Tread for the wheels of a robot that drives along sewers. Twelve on each robot, 36 a year, and money for one small mould.

z runs outward along the axle, from the fixed wall beside the wheel.
- The aluminium hub has a rim 92 mm across from z 1 to z 5, and from there a cone that narrows to 62 mm at z 30. The tread must never come off it.
- At 33 rpm the robot should travel 0.2 m/s on a flat floor.
- Room: 60 mm radius from the axle. A gear turns at z 34. The fixed head of its pin reaches further in: beside some wheels to z 26, no nearer the axle than 54 mm, and beside others to z 33.5, from 34.5 mm outward.
- In the large pipe the wall meets the wheel at 45° to its plane, on the outer side; in small pipes it meets nearer the crown.
- Load about 180 N when driving, and up to 1.6 kN standing still while the robot braces itself.

Expect oil, grease and grit in the sewage.

Oil and grease call for nitrile rubber. It is pressed and cured directly onto the finished hub: the bond covers the whole cone, so there is no edge to roll off and no clamp ring to make.

The speed on a flat floor gives the size: 0.2 × 60 / (33 × π) is close to 115 mm, which leaves 2.5 mm of the room.

A flat tread would stand on its corner in the large pipe. This one is an arc from 115 mm across at z 7 to 84 mm at z 33. Its surface leans from 13° to 49°, so it lies tangent to a wall at 45°, about 3 mm inside its outer edge. There the rubber over the cone is still thick enough to take the standing load. The arc also passes the pin head at z 26 with 4 mm to spare. The pin head at z 33.5 is only 0.5 mm from the outer face, which is too little: nitrile can swell by a tenth in oil, and the 11 mm of it at the outer edge then grow 1.1 mm off the cone, 0.6 mm of that toward the head. The face must come down to z 32, with the same arc ending there at 86 mm across; a wall at 45° then still touches it 1.7 mm inside the edge.

The mould parts at the tread's crown, the largest diameter. Three rows of 28 dimples are only 0.55 mm deep, so the rubber springs out of them.

CAD program (OpenSCAD, mm):

```openscad
// Tyre.

$fn = 120;

WHEEL_D = 115;
TYRE_IN = 5;
TYRE_OUT = 33;
TYRE_FACE_R = 42;
TREAD = [[WHEEL_D / 2, 7], [52.5, 20], [TYRE_FACE_R, TYRE_OUT]];
DIMPLE_ROWS = [0.22, 0.5, 0.78];
DIMPLES = 28;
DIMPLE_R = 5;
DIMPLE_DEPTH = 0.55;
HUB_RIM_R = 46;
HUB_R = 31;
HUB_FACE = 30;
EDGE_R = 2;
TREAD_STEPS = 13;
EDGE_STEPS = 5;

// each dimple is cut by the cap of a sphere, made of rings around its pole
CAP_ANGLE = 36;
CAP_RINGS = 3;
CAP_SIDES = 16;
CAP_POINTS = 2 + CAP_RINGS * CAP_SIDES;

// centre of the circle through three points
function arc_center(p) =
    let (a = p[1] - p[0], b = p[2] - p[0], d = 2 * cross(a, b))
    p[0] + [b.y * (a * a) - a.y * (b * b), a.x * (b * b) - b.x * (a * a)] / d;

function angle_of(v) = atan2(v.y, v.x);

tread_center = arc_center(TREAD);
tread_r = norm(TREAD[0] - tread_center);
tread_start = angle_of(TREAD[0] - tread_center);
tread_end = angle_of(TREAD[2] - tread_center);

function tread_angle(share) = tread_start + share * (tread_end - tread_start);

// point at a share of the tread's arc, raised outwards by lift
function tread_at(share, lift = 0) =
    let (a = tread_angle(share))
    tread_center + (tread_r + lift) * [cos(a), sin(a)];

module tyre_section() {
    polygon(concat(
        [TREAD[2], [HUB_R + 4, TYRE_OUT], [HUB_R, HUB_FACE], [HUB_RIM_R, TYRE_IN]],
        [for (i = [0 : EDGE_STEPS])
            let (a = -90 + 90 * i / EDGE_STEPS)
            [WHEEL_D / 2 - EDGE_R, TYRE_IN + EDGE_R] + EDGE_R * [cos(a), sin(a)]],
        [for (i = [1 : TREAD_STEPS - 1]) tread_at(i / TREAD_STEPS)]
    ));
}

// the cap with its pole down: pole, middle of the lid, then the rings
cap = concat(
    [[0, 0, -DIMPLE_R], [0, 0, -DIMPLE_R * cos(CAP_ANGLE)]],
    [for (j = [1 : CAP_RINGS], i = [0 : CAP_SIDES - 1])
        let (t = CAP_ANGLE * j / CAP_RINGS, p = 360 * i / CAP_SIDES)
        DIMPLE_R * [sin(t) * cos(p), sin(t) * sin(p), -cos(t)]]
);

function ring(j, i) = 2 + j * CAP_SIDES + i % CAP_SIDES;

cap_faces = concat(
    [for (i = [0 : CAP_SIDES - 1]) [0, ring(0, i), ring(0, i + 1)]],
    [for (j = [0 : CAP_RINGS - 2], i = [0 : CAP_SIDES - 1])
        [ring(j, i), ring(j + 1, i), ring(j + 1, i + 1)]],
    [for (j = [0 : CAP_RINGS - 2], i = [0 : CAP_SIDES - 1])
        [ring(j, i), ring(j + 1, i + 1), ring(j, i + 1)]],
    [for (i = [0 : CAP_SIDES - 1])
        [1, ring(CAP_RINGS - 1, i + 1), ring(CAP_RINGS - 1, i)]]
);

// point of the cap, with its pole turned into the tread and w around the axle
function on_tyre(p, share, w) =
    let (
        a = tread_angle(share),
        q = tread_at(share, DIMPLE_R - DIMPLE_DEPTH)
            + p.x * [sin(a), -cos(a)] + p.z * [cos(a), sin(a)]
    )
    [q.x * cos(w) - p.y * sin(w), q.x * sin(w) + p.y * cos(w), q.y];

module dimples() {
    polyhedron(
        points = [
            for (k = [0 : len(DIMPLE_ROWS) - 1], i = [0 : DIMPLES - 1], p = cap)
                on_tyre(p, DIMPLE_ROWS[k], (k + 0.5) * 180 / DIMPLES + i * 360 / DIMPLES)
        ],
        faces = [
            for (n = [0 : len(DIMPLE_ROWS) * DIMPLES - 1], f = cap_faces)
                [for (v = f) v + n * CAP_POINTS]
        ]
    );
}

difference() {
    rotate_extrude() tyre_section();
    dimples();
}
```
